A rack of sample tubes stands on an orbiting tray. Between them goes a pad that seats the rack, carries it round and lifts out for washing.
- The tray is 304 x 172 mm inside, with raised edges about 15 mm high. Screw heads stand up to 3.3 mm above its floor.
- The rack is a foam block, 245 x 132 x 50 mm with square corners. It must lift out by hand, and at least 35 mm of it must stay above the pad.
- Rack and samples press down with up to 45 N, and a clamp adds 100 N.
- The orbit is 3.6 mm across. At 2,500 rpm the heaviest load needs 555 N sideways, a usual one of 1 kg about 125 N.
- Leaks, washing water and 70% ethanol reach it. 1,200 a year.

Washing rules out open foam, so this is closed-cell EVA at 60 kg/m³. A block is sawn to 306 x 174 x 25 mm, 1 mm over the tray on each side, and stays in by its own squeeze without glue.

The rack stands in a milled pocket 10 mm deep, which leaves 40 mm of it to grip. The pocket has the rack's own 245 x 132 mm outline but corners of radius 3, left by the cutter. The rack's square corners squeeze into them, and that takes up the play. Under the pocket 15 mm of foam remains, enough to swallow the screw heads.

Sideways, the heaviest load is beyond it. On the short wall, 132 x 10 mm, 555 N makes 0.42 MPa, and this foam would give far too much. Of a usual load's 125 N, friction of 0.5 under clamp and weight holds about 55 N, and the walls must take the rest. Heavy loads need a lower speed or a firmer foam. Both cases are to be settled by test.

CAD program (build123d, mm):

```python
"""Tray pad."""

from build123d import *

TRAY = (309, 177)
TRAY_T = 2.5
PAD_T = 25  # pads and rack are closed-cell EVA, 60 kg/m3
TRAY_PAD = (TRAY[0] - 2 * TRAY_T + 2, TRAY[1] - 2 * TRAY_T + 2, PAD_T)  # squeezed between the lips
POCKET, POCKET_R = 10, 3  # the rack stands this deep in the pad, whose walls carry it round
RACK = (245, 132, 40 + POCKET)
UP = (Align.CENTER, Align.CENTER, Align.MIN)

with BuildPart() as pad:
    Box(*TRAY_PAD, align=UP)
    with BuildSketch(Plane.XY.offset(PAD_T)):
        RectangleRounded(*RACK[:2], POCKET_R)
    extrude(amount=-POCKET, mode=Mode.SUBTRACT)

result = pad.part
```
